Rigid base inside a benchtop machine with a swinging turntable and a fixed column. Millimetres: x from rear, y from middle, z from bench.
- Pivot (280,149): two 47×12 bearings, undersides z62 and z110; M5 set screw from +x at z92 holds the spacer between them; 21 N m.
- Column (40,−128): 25 journal z74–108, M8 below, 4 dowel (48.25,−128), 5 stop pin (63.5,−128).
- Motors, 56 square, rising from brackets, M4 on 84×44: (101.4,69.5,z64.5,24°), (377.8,97,z43.2,−28°). For their belts they slide 5 toward the pivot and 2 away.
- Motor leads, 3.5, through the plate at (140,24) and (352,36).
- Idler M5 (214.8,133.1,z55.2); at z64.5, buffers M6 (234.8,127.6) (319.2,118), switch M3 (315.1,92.4) (298.6,85).
- Supply M4 (238±40,−58±55.5,z62.5); board M3 (75±50,−42±45,z56); feet M4 (98/458,±126,z12).
- Clips, earths M4: (58,118) (160,−22) (26,112) (328,60) z64.5; (168,12) z25.
- Cover, seated z73.5, screwed from below: (150,−132) (330,−132) (445,−85) (455,20) (172,136) (36,135).
- Guard shaft along y (x393,z66): two 14 bushes, y−136.5 to −106.5; 6 stop pin 17 below; 16 N m.
- Rear plate x15: M4 y−107, −15, 77, z71.
- 1,000 yearly.

Pivot and column must keep their distance, and some forty fixings hang at seven heights. One sand casting in A356 gives all of that; at 1,000 a year a pressure die of this size wouldn't pay.

The body is a plate from z 66 to 76, with 7 mm ribs up to z 85 that tie pivot and column together. Pads, posts and legs grow from its underside with draft, and are milled from below.

Both bearings go from above into one straight 46.98 mm bore with a ledge at z 62. It is cut in the same clamping as the column's bore, so no refixing error comes between them. The bearings' centres lie 48 mm apart, and 21 N m loads each with 440 N.

Windows let the motors rise through the plate. Their posts are 14 mm across at the root: on a 10 mm plate the largest ball there is (7² + 10²) / 10 = 14.9 mm, which the plate can just feed. The thicker legs, pivot tower, column socket and hinge lug need risers of their own.

The motors' windows reach further toward the pivot than to the other sides. A motor that slides 5 mm that way to slacken its belt has its side 28.2 + 5 = 33.2 mm off its usual axis. The window's raw edge stands at 35.5 mm at the plate's top, and draft brings it in to 34.9 mm at the underside, so 1.7 mm stays free. An edge at 34 mm would leave 0.2 mm there, which is less than a sand casting holds. Further out it would cut into the motor's posts, whose roots begin at 42 − 7 = 35 mm.

CAD program (CadQuery, mm):

```python
"""Chassis."""

import math
import cadquery as cq


def polar(radius, angle, about=(0, 0)):
    return about[0] + radius * math.cos(math.radians(angle)), about[1] + radius * math.sin(math.radians(angle))


def turned_by(points, angle, about=(0, 0)):
    """Points of a frame that stands at about and is turned by angle."""
    return [polar(y, angle + 90, polar(x, angle, about)) for x, y in points]


def grid(x, y):
    return [(i * x, j * y) for i in (-1, 1) for j in (-1, 1)]


PIVOT = (280, 149)
SWING_RANGE = (-70, 7)
COLUMN = (40, -128)
PITCH = {2.5: 0.45, 3: 0.5, 4: 0.7, 5: 0.8, 6: 1, 8: 1.25, 4.83: 0.79}  # 4.83 is 10-32 UNF
CLEAR = {2.5: 2.9, 3: 3.4, 4: 4.5, 5: 5.5, 6: 6.6, 8: 9}
STOCK = 1.5
CAST_DRAFT = 2
LEAD_IN = 0.4
TIGHT = 0.02  # seats of the bearings' outer rings and of dowels
B6005 = (25, 47, 12, 32)
SHELL_WALL = 4
TUB_Z = 8
FLOOR_Z = TUB_Z + SHELL_WALL
FEET = [(x, y) for x in (98, 458) for y in (-126, 126)]
DECK_BOSSES = [(150, -132), (330, -132), (445, -85), (455, 20), (172, 136), (36, 135)]
CHASSIS_X, CHASSIS_HALF, CHASSIS_Z, CHASSIS_TOP_Z, PAD_Z, SPOT_Z, SPOT_D = (13.5, 482), 145, 66, 76, 64.5, 73.5, 12
TOWER_R, TOWER_Z, TOWER_FOOT_Z, TOWER_THROAT, TOWER_SCREW_Z = 31, 122, 59, 41, 92
SOCKET_R, SOCKET_Z, LEG_R, RIB_W, RIB_Z = 20, 108, 11, 7, 85
CHASSIS_RIBS = [(COLUMN, PIVOT), (COLUMN, (40, 110)), ((58, -112), (360, -112)), (PIVOT, (360, -112))]
TOOLING_HOLES, DATUM_EDGE = [(110, -60), (420, -55), (420, 120), (190, 100)], (90, -143)  # the edge: from x, at y
MOTOR_WINDOW, CABLE_WINDOWS, CABLE_WINDOW_D = (-35.5, 32, -32, 32), [(140, 24), (352, 36)], 18  # a motor's window reaches further toward the pivot
BELT_PITCH = 3
BELT_BACK = 0.8
PULLEY_FACE, PULLEY_FLANGE, PULLEY_HUB_L = 10.3, 1.2, 7.5
PULLEY_W = PULLEY_FACE + 2 * PULLEY_FLANGE
SWING_BELT = (84, 14, 184)
TURN_BELT = (70, 14, 118)
SWING_BELT_ANGLE, TURN_BELT_ANGLE = -156, -28
IDLER, IDLER_ON_BELT = (5, 16, 11, 8), (66, -12)  # keeps the swing belt off the tub's wall: bore, outside, width, sleeve


def pitch_radius(teeth):
    return teeth * BELT_PITCH / (2 * math.pi)


def belt_laps(belt, span, *idler):
    """Clockwise from the first pulley, for each wheel: centre, pitch radius, where the belt meets it, wrap, straight run to the next.
    An idler, (place, diameter), runs on the belt's back."""
    wheels = [((0, 0), pitch_radius(belt[0])), ((span, 0), pitch_radius(belt[1]))] + [(at, -d / 2 - BELT_BACK) for at, d in idler]
    runs = [(math.degrees(math.atan2(b[1] - a[1], b[0] - a[0]) + math.acos((ra - rb) / math.dist(a, b))), math.sqrt(math.dist(a, b) ** 2 - (ra - rb) ** 2))
            for (a, ra), (b, rb) in zip(wheels, wheels[1:] + wheels[:1])]
    return [(at, radius, meets, math.copysign(1, radius) * (meets - leaves) % 360, run) for (at, radius), (meets, _), (leaves, run) in zip(wheels, runs[-1:] + runs, runs)]


def taut(belt, layout, size):
    """The size, near the one given, at which the wheels of layout(size) take up the belt."""
    slack = lambda at: belt[2] * BELT_PITCH - sum(abs(radius) * math.radians(wrap) + run for _, radius, _, wrap, run in belt_laps(belt, *layout(at)))
    for _ in range(8):
        size -= 0.01 * slack(size) / (slack(size + 0.01) - slack(size))
    return size


SWING_SPAN = taut(SWING_BELT, lambda span: (span, (IDLER_ON_BELT, IDLER[1])), 190)
TURN_SPAN = taut(TURN_BELT, lambda span: (span,), 110)
PINION_GAP = 2
SWING_MOTOR, TURN_MOTOR = polar(SWING_SPAN, SWING_BELT_ANGLE, PIVOT), polar(TURN_SPAN, TURN_BELT_ANGLE, PIVOT)
BRACKET_SLOTS = grid(42, 22)
SWING_PULLEY_Z, TURN_PULLEY_Z = 42.3, 13.5
SWING_BELT_Z, TURN_BELT_Z = SWING_PULLEY_Z + PULLEY_W / 2, TURN_PULLEY_Z + PULLEY_HUB_L + PULLEY_W / 2
TURN_MOTOR_Z = TURN_BELT_Z + PULLEY_W / 2 + PULLEY_HUB_L + PINION_GAP
IDLER_AT, IDLER_Z = turned_by([IDLER_ON_BELT], SWING_BELT_ANGLE, PIVOT)[0], SWING_BELT_Z - IDLER[2] / 2
PIVOT_BEARING_Z = (62, 110)
VANE_W = 18
VANE_ANGLE = -65
BUFFER_R = 50
BUFFER_D = 14
BUFFER_OFF = math.degrees(math.asin((VANE_W + BUFFER_D) / 2 / BUFFER_R)) + 1
BUFFERS = [polar(BUFFER_R, VANE_ANGLE + a, PIVOT) for a in (SWING_RANGE[0] - BUFFER_OFF, SWING_RANGE[1] + BUFFER_OFF)]
SWITCH_HOLES = [(0, -9), (0, 9)]
SWING_SWITCH_R = 66
SWING_SWITCH_ANGLE = VANE_ANGLE - 1
JOURNAL_D = 25
SPIGOT_Z = 74
SPIGOT_DOWEL, SPIGOT_DOWEL_R = (4, 16), 8.25
STOP_R = 23.5
STOP_PIN = (5, 20)
STOP_Z = 94.5
STOP_LUG = (29.5, 6.5)
HINGE_X = 393
HINGE_Z = 66
HINGE_BUSH = (12, 14, 10)
LUG_Y, LUG_HALF, LUG_Z, LUG_WINDOW = (-136.5, -106.5), 15, (41, 80), (26, -68)  # the window: half width, far end
GUARD_STOP = (6, 20)
GUARD_STOP_R = 17
GUARD_STOP_SUNK = 13
SUPPLY_AT = (238, -58)
SUPPLY_PLATE_Z = 62.5
SUPPLY_PLATE_HOLES = grid(40, 55.5)
BOARD_AT = (75, -42)
BOARD_Z = 56
BOARD_HOLES = grid(50, 45)
PANEL_X = 13.5
PANEL_T = 1.5
PANEL_TAP = (4, 10)
PANEL_SCREWS = [(y, (CHASSIS_Z + CHASSIS_TOP_Z) / 2) for y in (-107, -15, 77)]
EARTH_POINTS = [(58, 118), (160, -22), (26, 112)]
CLIP_AT = (168, 12)
CLIP_Z = 25
LEAD_CLIP_AT = (328, 60)


def prism(x0, x1, y0, y1, z0, z1, radius=0, draft=0):
    """An oblong with rounded corners, laid at z0 and drawn to z1, narrowing by draft."""
    outline = cq.Sketch().rect(x1 - x0, y1 - y0)
    if radius:
        outline = outline.vertices().fillet(radius)
    part = cq.Workplane("XY").placeSketch(outline).extrude(abs(z1 - z0), taper=draft)
    if z1 < z0:
        part = part.mirror("XY")
    return part.translate(((x0 + x1) / 2, (y0 + y1) / 2, z0))


def boss(places, radius, z0, z1, draft=CAST_DRAFT):
    """Round bosses with that radius at z0, narrowing toward z1."""
    height = abs(z1 - z0)
    cone = cq.Solid.makeCone(
        radius, radius - height * math.tan(math.radians(draft)), height, cq.Vector(0, 0, z0), cq.Vector(0, 0, 1 if z1 > z0 else -1)
    )
    return cq.Workplane("XY").pushPoints(places).eachpoint(lambda loc: cone.moved(loc))


def bore(places, d, z0, z1):
    return cq.Workplane("XY", origin=(0, 0, z0)).pushPoints(places).circle(d / 2).extrude(z1 - z0)


def core_size(d):
    return round((d - PITCH[d]) * 20) / 20


def drilled_depth(d, depth):
    return depth + 2 * PITCH[d]


def tapped(plane, origin, places, d, depth):
    """Blind tapped holes: the thread, and the drilled hole beyond it."""
    thread = cq.Workplane(plane, origin=origin).pushPoints(places).circle(d / 2).extrude(depth)
    drilled = cq.Workplane(plane, origin=origin).pushPoints(places).circle(core_size(d) / 2).extrude(drilled_depth(d, depth))
    return thread.union(drilled)


def revolved(profile):
    """The solid that a profile of (diameter, z) sweeps about Z."""
    return cq.Workplane("XZ").polyline([(d / 2, z) for d, z in profile]).close().revolve(360, (0, 0, 0), (0, 1, 0))


def about_motor(points, swing):
    return turned_by(points, SWING_BELT_ANGLE, SWING_MOTOR) if swing else turned_by(points, TURN_BELT_ANGLE, TURN_MOTOR)


SWING_SWITCH_AT = polar(SWING_SWITCH_R, SWING_SWITCH_ANGLE, PIVOT)
SWING_SWITCH_SCREWS = turned_by(SWITCH_HOLES, SWING_SWITCH_ANGLE, SWING_SWITCH_AT)
PLATE_SCREWS = turned_by(SUPPLY_PLATE_HOLES, 0, SUPPLY_AT)
BOARD_SCREWS = turned_by(BOARD_HOLES, 0, BOARD_AT)
STOP_AT, SPIGOT_DOWEL_AT = polar(STOP_R, 0, COLUMN), polar(SPIGOT_DOWEL_R, 0, COLUMN)
CHASSIS_PADS = [
    (about_motor(BRACKET_SLOTS, True) + EARTH_POINTS + [LEAD_CLIP_AT], 7, PAD_Z, 4, 0),
    (BUFFERS, 7.5, PAD_Z, 6, 0),
    (SWING_SWITCH_SCREWS, 6, PAD_Z, 3, 8),
    (PLATE_SCREWS, 6, SUPPLY_PLATE_Z, 4, 9.2),
    (BOARD_SCREWS, 4.5, BOARD_Z, 3, 8),
    ([IDLER_AT], 7, IDLER_Z + IDLER[2] + 1, 5, 11),
    (about_motor(BRACKET_SLOTS, False), 7, TURN_MOTOR_Z, 4, 11),
    ([CLIP_AT], 7, CLIP_Z, 4, 11),
    (FEET, LEG_R, FLOOR_Z, 4, 15),
    (DECK_BOSSES, 7, PAD_Z, None, 0),
    ([COLUMN], 13, PAD_Z, None, 0),
    ([PIVOT], TOWER_R, TOWER_FOOT_Z, None, 0),
]
CHASSIS_HOLES = [(DECK_BOSSES, 4), ([COLUMN], CLEAR[8])]


def chassis_casting():
    """As cast, with its stock; the flask parts at the plate's underside."""
    z, (y0, y1), (wide, far) = CHASSIS_Z, LUG_Y, LUG_WINDOW
    reach, half = STOP_LUG
    casting = (
        prism(*CHASSIS_X, -CHASSIS_HALF, CHASSIS_HALF, z, CHASSIS_TOP_Z, 16, CAST_DRAFT)
        .union(boss([PIVOT], TOWER_R + 1, z, TOWER_Z + STOCK, 1.5))
        .union(boss([COLUMN], SOCKET_R + 0.5, z, SOCKET_Z + STOCK, 1.2))
        # the lug beside the column for the stop pin
        .union(prism(0, reach, -half, half, z, SOCKET_Z + STOCK, half - 1, 1.2).translate((*COLUMN, 0)))
    )
    for a, b in CHASSIS_RIBS:
        heading = math.degrees(math.atan2(b[1] - a[1], b[0] - a[0]))
        rib = prism(0, math.dist(a, b), -RIB_W / 2 - 0.5, RIB_W / 2 + 0.5, CHASSIS_TOP_Z - 1, RIB_Z, 3, 3)
        casting = casting.union(rib.rotate((0, 0, 0), (0, 0, 1), heading).translate((*a, 0)))
    for places, radius, face, *_ in CHASSIS_PADS:
        casting = casting.union(boss(places, radius, z, face - STOCK, 1.5))
    for at, angle in ((SWING_MOTOR, SWING_BELT_ANGLE), (TURN_MOTOR, TURN_BELT_ANGLE)):
        window = prism(*MOTOR_WINDOW, CHASSIS_TOP_Z + 1, z - 1, 6, 3)
        casting = casting.cut(window.rotate((0, 0, 0), (0, 0, 1), angle).translate((*at, 0)))
    casting = casting.cut(boss(CABLE_WINDOWS, CABLE_WINDOW_D / 2, CHASSIS_TOP_Z + 1, z - 1, 3))
    throat = revolved([(0, 50), (TOWER_THROAT - 2, 50), (TOWER_THROAT - 3.5, z), (B6005[1] - 4.5, TOWER_Z + 3), (0, TOWER_Z + 3)])
    casting = casting.cut(throat.translate((*PIVOT, 0)))
    # lug of the guard's hinge, with room at both of its faces
    for span in ((y0 - 20, y0 + 1.5), (y1 - 1.5, far)):
        casting = casting.cut(prism(HINGE_X - wide, HINGE_X + wide, *span, CHASSIS_TOP_Z + 1, z - 1, 4, 3))
    for end in LUG_Z:
        casting = casting.union(prism(HINGE_X - LUG_HALF, HINGE_X + LUG_HALF, y0 - 2.5, y1 + 2.5, z, end, 2, 1.5))
    return casting


lug = (HINGE_X - LUG_HALF - 1, HINGE_X + LUG_HALF + 1)
chassis = chassis_casting()
for places, radius, face, *_ in CHASSIS_PADS:
    chassis = chassis.cut(bore(places, 2 * radius + 1, face, face - 3))
chassis = (
    chassis.cut(bore([PIVOT], 70, TOWER_Z, 130))
    .cut(bore([COLUMN], 70, SOCKET_Z, 120))
    .cut(bore([PIVOT], B6005[1] - TIGHT, PIVOT_BEARING_Z[0], 130))
    .cut(bore([PIVOT], TOWER_THROAT, 50, 130))
    .cut(bore([COLUMN], JOURNAL_D, SPIGOT_Z, 120))
)
for at, d, z in ((PIVOT, B6005[1] - TIGHT, TOWER_Z), (COLUMN, JOURNAL_D, SOCKET_Z)):
    lead_in = revolved([(0, -LEAD_IN), (d, -LEAD_IN), (d + 2 * LEAD_IN + 2, 1), (0, 1)])
    chassis = chassis.cut(lead_in.translate((*at, z)))
chassis = (
    chassis.cut(bore([STOP_AT], STOP_PIN[0] + TIGHT, STOP_Z - 1, 120))
    .cut(bore([SPIGOT_DOWEL_AT], SPIGOT_DOWEL[0] - TIGHT, 60, 80))
    .cut(cq.Workplane("YZ", origin=(*PIVOT, TOWER_SCREW_Z)).circle(5 / 2).extrude(40))
    .cut(bore([(DATUM_EDGE[0], DATUM_EDGE[1] - 8)], 16, 60, 80))
    .cut(prism(DATUM_EDGE[0], 500, DATUM_EDGE[1] - 16, DATUM_EDGE[1], 60, 80))
    # face for the connector plate
    .cut(prism(0, PANEL_X + PANEL_T, -160, 160, 60, 80))
    .cut(tapped("YZ", (PANEL_X + PANEL_T, 0, 0), PANEL_SCREWS, *PANEL_TAP))
)
for span in ((LUG_Y[0] - 5, LUG_Y[0]), (LUG_Y[1], LUG_Y[1] + 5)):
    chassis = chassis.cut(prism(*lug, *span, LUG_Z[0] - 1, LUG_Z[1] + 1))
chassis = (
    chassis.cut(cq.Workplane("XZ", origin=(HINGE_X, LUG_Y[0], HINGE_Z)).circle(HINGE_BUSH[1] / 2).extrude(LUG_Y[0] - LUG_Y[1]))
    .cut(
        cq.Workplane("XZ", origin=(HINGE_X, LUG_Y[0], HINGE_Z - GUARD_STOP_R))
        .circle((GUARD_STOP[0] - TIGHT) / 2)
        .extrude(-(GUARD_STOP_SUNK + 1))
    )
    .cut(bore(DECK_BOSSES, SPOT_D, SPOT_Z, 80))
)
for places, d in [*CHASSIS_HOLES, (TOOLING_HOLES, CLEAR[5])]:
    chassis = chassis.cut(bore(places, d, 60, 80))
for places, _, face, d, depth in CHASSIS_PADS:
    if d and depth:
        chassis = chassis.cut(tapped("XY", (0, 0, face), places, d, depth))
    elif d:
        chassis = chassis.cut(bore(places, d, face, CHASSIS_TOP_Z + 1))

result = chassis
```
